A dough board tilts on an M8 bolt. On one side its 3 mm side plate, with a 12 mm hole, lies between a square tube of 25 × 25 × 1.5 mm and a washer of 16 mm, and a lock nut holds the bolt. If the bolt were tightened straight onto the plate, the hinge would seize; if it were left loose, it would rattle and work free.

Needed is the piece between bolt and plate, so that:
- the bolt can be fully tightened against the tube;
- the plate still turns by hand through 10.5°, without noticeable wobble;
- it carries up to 1,400 N across the bolt, when something presses on the board's edge;
- flour, dough and washing water do it no harm.

One per machine, 400 machines a year.

The bolt's force has to go past the plate. A sleeve slightly longer than the plate is thick does that: at 3.2 mm it stands between tube and washer and leaves the 3 mm plate 0.2 mm of side play.

Fully tightened, a stainless M8 bolt (A2-70) pulls with 10 to 12 kN. That puts the bush's end faces, 38 mm² each, at up to 320 MPa, where soft 304 yields at about 200. So the bush is of cold-drawn 304 that yields at 350 MPa or more; its end faces then hold 13 kN. The same steel is asked for the bush on the tube's other side, which the same bolt clamps.

The tube's 1.5 mm wall alone caves in at about 2 kN, and the plate would bind. The tube's designer is therefore asked for a stainless sleeve for the bolt, 14 mm outside and 8.2 mm inside, welded through both walls and dressed flush: its 101 mm² carry 12 kN at 119 MPa, where one of 12 mm would be at 199, its limit. As it is wider than the bush, its end takes the bush's pressure as sheet does under a bolt's head. Without that sleeve in the tube, the bolt can't be fully tightened.

The outside is 11.8 mm, which gives 0.2 mm in the 12 mm hole, and the bore is 8.2 mm for the M8 bolt. The wall is then 1.8 mm. Between its chamfers it bears on 2.6 mm of its length: 1,400 N on 11.8 × 2.6 mm is 46 MPa, so a plain bearing is ample for a hinge that moves only when somebody sets it.

It is turned from that cold-drawn 304 bar and passivated, as it gets wet and can't be painted. Chamfers of 0.3 mm help it into the hole.

The part in CadQuery (millimetres):

```python
"""Hinge bush. Holds the right cheek, which is the board's side plate, between the square tube and the washer, with running play whatever the tube's width."""

import cadquery as cq

CHEEK_T = 3
PIN_HOLE = 8.2
HINGE_D, HINGE_PLAY = 12, 0.2  # the cheeks turn on bushes that the hinge bolt clamps
SPACER_CHAMFER = 0.3


def spacer(outside, bore, length):
    return (
        cq.Workplane("XY")
        .circle(outside / 2)
        .circle(bore / 2)
        .extrude(length)
        .faces("|Z")
        .edges()
        .chamfer(SPACER_CHAMFER)
    )


# Of cold-drawn 304 that yields at 350 MPa or more: its end faces take the full pull of the bolt
result = spacer(HINGE_D - HINGE_PLAY, PIN_HOLE, CHEEK_T + HINGE_PLAY)
```
